- Job: gives a levelling screw its thread in the base beam of a 53 kg wheeled measuring frame.
- Beam: hollow aluminium extrusion, 40 mm high, with a 14 mm reamed hole straight through. The hole's lower mouth has a 0.5 mm chamfer. Slot mouths in the underside begin 15.9 mm from the hole's axis.
- Screw: stainless M10 x 1.5, turned by hand from above. A knob on it comes down to the beam's top face, so nothing may stand above that face.
- A nut, 16 mm across flats, is fixed on the screw below the beam and comes up against this part as a stop.
- Load: upward from the foot, 260 N when two feet carry everything.
- Indoors; set again at every move.
- 80 a year.

The beam is hollow, so it can't hold a thread itself, and the load pushes up from below. I turn a bush from brass, which runs on a stainless screw without galling, in one chucking.

Its 14.05 mm body presses into the 14 mm hole and ends flush with the beam's top, clear of the knob. A flange of 22 x 3 mm lies under the beam and takes the load directly, so the press fit only stops the bush from turning or dropping out. On the ring outside the chamfer that is 260 / 203 mm² = 1.3 MPa. The flange stays inside the slot mouths, and its lower face is the nut's stop.

Only the lower 20 mm is threaded, twice the screw's diameter. Above that the bore opens to 10.5 mm, which saves tapping depth and friction. A 0.5 mm chamfer at the top leads the bush into its hole.

The model, in CadQuery:

```python
"""Spindle bush."""

import math
import cadquery as cq

DRILL_POINT = 118
LEAD = 0.5  # lead-in of bores and spigots
BEAM_H = 40
SPINDLE_M = 10
BUSH_D, BUSH_TIGHT, BUSH_FLANGE_D, BUSH_FLANGE_T, BUSH_THREAD, BUSH_RELIEF_D = 14, 0.05, 22, 3, 20, 10.5


def drilled(d, top, bottom):
    return turned([(0, bottom - point_of(d)), (d / 2, bottom), (d / 2, top), (0, top)])


def point_of(d):
    return d / 2 / math.tan(math.radians(DRILL_POINT / 2))


def turned(outline):
    """A round piece from its half section, as (radius, z)."""
    return cq.Workplane("XZ").polyline(outline).close().revolve(360, (0, 0), (0, 1))


r = (BUSH_D + BUSH_TIGHT) / 2
bush = (
    turned([(0, -BUSH_FLANGE_T), (BUSH_FLANGE_D / 2, -BUSH_FLANGE_T), (BUSH_FLANGE_D / 2, 0), (r, 0), (r, BEAM_H - LEAD), (r - LEAD, BEAM_H), (0, BEAM_H)])
    .faces(">Z")
    .workplane(origin=(0, 0, BEAM_H))
    .hole(SPINDLE_M)
    .cut(drilled(BUSH_RELIEF_D, BEAM_H, BUSH_THREAD - BUSH_FLANGE_T))
)

result = bush
```
